When a loaded delivery robot brakes hard, its cargo pushes the front wall of a thin ABS liner forward with 240 N; in turns it pushes the sides. Two of these parts, one above the other, pass that push to four 20 mm square uprights. From the bay's centre, x forward, the liner's outer faces are at x = 160 and y = ±167, and it is open to the rear, where its sides end at x = -209. The uprights' inner faces are at x = ±190 and y = ±168, their outer faces at ±210 and ±188. A cable bundle 12 mm across rises at (186, 55). Liner and hoops are lowered between the uprights together. We need 200 a year.

A flat U round three walls reaches all four uprights. I rout it from 5 mm ABS, the liner's own material, so it bonds on well. A laser would melt the edges and give off hydrogen cyanide. A 3 mm cutter leaves its radius in the four square inside corners, which are then filed out to fit the liner and clear the uprights.

The side arms are 20 mm wide and lie between front and rear uprights with 0.4 mm of play at each end. In a hard stop their ends meet the front uprights squarely. At the front corners two 12 mm lugs run on beside the uprights' inner faces, again 0.4 mm off, and take the front part of the push in turns. The arms' rear ends have no such stop: there the liner's own side gives 1 mm and leans on the upright. The play lets the whole liner slide down into place.

Across the front the bar is 18 mm wide, which leaves just under 2 mm to the cable bundle. Each hoop takes half the load, 120 N spread over a 334 mm span: 120 x 334 / 8 = 5.0 N m. On 5 x 18 mm that is about 19 MPa, roughly half of what ABS bears, without counting the wall bonded to it.

The bar also bows. Alone, at 2200 MPa, it would give 5 x 120 x 334³ / (384 x 2200 x 2430) = 11 mm. With an 80 mm strip of the 3 mm wall bonded on, the second moment rises from 2430 to about 9800 mm⁴ and the bow falls to 2.7 mm. Add the 0.4 mm of play, and in a hard stop the bar can push the cables about 1 mm aside. Sharp edges could cut into them there, so both front edges of the bar are rounded by 1 mm, and the cables can give way without being cut. A rounding cutter takes one edge from each face, so the hoop is turned over once.

CAD program (build123d, mm):

```python
"""Liner hoop. A level rib round the bay's three walls. It lies between the uprights, and takes the load's push to them when the robot brakes or turns."""

from build123d import *

Z = Vector(0, 0, 1)
GLUE = 0.1
POST = 20
POST_X = 200
POST_Y = 178
POST_IN_X = POST_X - POST / 2
POST_OUT_X = POST_X + POST / 2
POST_IN_Y = POST_Y - POST / 2
RIB_T = 5
LINER_FRONT_X = 157
LINER_FRONT_T = 3
LINER_HALF = 167
LINER_X = (-POST_OUT_X + 1, LINER_FRONT_X + LINER_FRONT_T)
HOOP_W = 20
HOOP_FRONT_W = 18
HOOP_LUG = 12
HOOP_PLAY = 0.4
HOOP_EDGE_R = 1  # on the bar's two front edges, which can press on the cables in a hard stop

end, side, front = POST_IN_X - HOOP_PLAY, LINER_HALF + GLUE, LINER_X[1] + GLUE
lug = POST_IN_Y - HOOP_PLAY
half = [(front, side), (-end, side), (-end, side + HOOP_W), (end, side + HOOP_W), (end, lug), (end + HOOP_LUG, lug), (end + HOOP_LUG, lug - HOOP_LUG), (front + HOOP_FRONT_W, lug - 3 * HOOP_LUG)]
with BuildPart() as hoop:
    with BuildSketch():
        Polygon(*half, *[(x, -y) for x, y in half[::-1]], align=None)
    extrude(amount=RIB_T, dir=Z)
    bar_x = front + HOOP_FRONT_W
    fillet(hoop.edges().filter_by(Axis.Y).filter_by_position(Axis.X, bar_x - 1, bar_x + 1), HOOP_EDGE_R)

result = hoop.part
```
